The wrist of a take-out robot ends in two lugs that swing through 90 degrees. Design the part between these lugs and the customer's suction frame. All patterns share one centre.

- Lugs: 10 mm thick and 24 mm high, centres 62 mm apart. Each has two M5 threads, 13 mm apart in height.
- Suction frame: lies flat on the front and needs four M6 threads, 66 mm wide by 50 high.
- Four rubber buffers with M4 x 7 studs stand on the back, 42 mm wide by 44 high, and end the swing against the wrist.
- Load: 5 kg centred 60 mm in front of the frame's face, lifted at 1 g; the lugs' face is up to 10 mm further back.
- Frames are changed often, near hot moulds.
- Yearly need: 120.

One flat plate, 80 x 64 x 8 mm, takes all three hole patterns. It is milled from 6061, light at the end of a fast arm, and anodised against wear of its faces from frame changes.

Nothing may stand proud of the front, because the frame lies flat on it. The M5 heads therefore sink into counterbores 5.2 mm deep, which leaves 2.8 mm under them. That is enough. The load pulls with 5 x 19.6 = 98 N on a 70 mm lever, 6.9 N m. Over the 13 mm screw spacing this gives 265 N for each of the upper two screws, or under 4 MPa of shear in the ring below a head.

The 8 mm also gives the M6 threads one diameter of engagement in their inserts, and holds the 7 mm buffer studs without their reaching the front. The corners stay full size round the M6 holes; between them the edges are set back, by 5 mm at top and bottom and 2 mm at the sides.

The M6 threads are stainless wire inserts, 6 mm long, because frames are changed often: steel screws wear threads cut in the aluminium itself, in spite of the anodising, until they strip and the frame can fall. The four holes are drilled 6.3 mm through and tapped for the inserts. These are fitted after anodising, half a turn below the front, so that the frame still lies flat; that takes 6.5 of the plate's 8 mm.

CAD program (build123d, mm):

```python
"""Tool plate."""

from build123d import *

CLEARANCE = {3: 3.4, 4: 4.5, 5: 5.5, 6: 6.6, 8: 9, 12: 13.5, 16: 17.5}
COUNTERBORE = {4: 8.2, 5: 9.5, 6: 11, 8: 15}
WRIST_W = 50
FLIP_LUG_T = 10
FLIP_LUG_BOLTS = 13
SHIM_T = 1
TOOL_PLATE = (80, 64, 8)
TOOL_BOLTS = (66, 50)
FLIP_BUFFERS = (42, 44)
FLIP_LUG_X = WRIST_W / 2 + SHIM_T + FLIP_LUG_T / 2
WAYS = {"+X": (1, 0, 0), "-X": (-1, 0, 0), "+Y": (0, 1, 0), "-Y": (0, -1, 0), "+Z": (0, 0, 1), "-Z": (0, 0, -1)}
CUT = Mode.SUBTRACT


def pair(apart, middle=0):
    return middle - apart / 2, middle + apart / 2


def grid(firsts, seconds):
    return [(a, b) for a in firsts for b in seconds]


def corners(size, middle=(0, 0)):
    return grid(pair(size[0], middle[0]), pair(size[1], middle[1]))


def frame(origin, z="+Z", x=None):
    """A place whose z and x point along the ways named."""
    return Plane(origin, x_dir=WAYS[x or ("+Y" if z[1] == "X" else "+X")], z_dir=WAYS[z]).location


def on(face, level, spots):
    """Places on the face that looks along a way; spots give the other two coordinates."""
    k = "XYZ".index(face[1])
    return [frame((*spot[:k], level, *spot[k:]), face) for spot in spots]


def raised(places, height):
    return [p * Pos(0, 0, height) for p in places]


def outline(points):
    """A polygon; a third number rounds that corner."""
    with BuildSketch() as sketch:
        Polygon(*[p[:2] for p in points], align=None)
        for p in points:
            if len(p) > 2 and p[2]:
                fillet(sketch.vertices().sort_by_distance((*p[:2], 0))[0], p[2])
    return sketch.sketch


def across(axis, level):
    """The sketch plane square to an axis: (y, z) across X, (x, z) across Y, (x, y) across Z."""
    return {"X": Plane.YZ.offset(level), "Y": Plane.XZ.offset(-level), "Z": Plane.XY.offset(level)}[axis]


def prism(sketch, axis, span, mode=Mode.ADD):
    extrude(across(axis, min(span)) * sketch, abs(span[1] - span[0]), dir=WAYS["+" + axis], mode=mode)


def disc(d, zs, mode=Mode.ADD, places=(Location(),)):
    with Locations(*raised(places, sum(zs) / 2)):
        Cylinder(d / 2, abs(zs[1] - zs[0]), mode=mode)


def drill(places, d, depth):
    disc(d, (-depth, 0), CUT, places)


def counterbore(places, m, through, grip):
    drill(places, CLEARANCE[m], through)
    drill(places, COUNTERBORE[m], through - grip)


w, h, t = TOOL_PLATE
quarter = [(w / 2 - 2, h / 2 - 17, 8), (w / 2, h / 2 - 11, 5), (w / 2, h / 2, 4), (w / 2 - 13, h / 2, 5), (w / 2 - 20, h / 2 - 5, 8)]
with BuildPart() as plate:
    prism(outline([(sx * x, sy * y, r) for sx, sy in ((1, 1), (-1, 1), (-1, -1), (1, -1))
                   for x, y, r in quarter[::sx * sy]]), "Z", (0, t))
    counterbore(on("+Z", t, corners((2 * FLIP_LUG_X, FLIP_LUG_BOLTS))), 5, t, 2.8)
    drill(on("+Z", t, corners(FLIP_BUFFERS)), 4, t)
    drill(on("+Z", t, corners(TOOL_BOLTS)), 6.3, t)  # tapped for four wire inserts M6 x 6, for the mould's own suction frame

result = plate.part
```
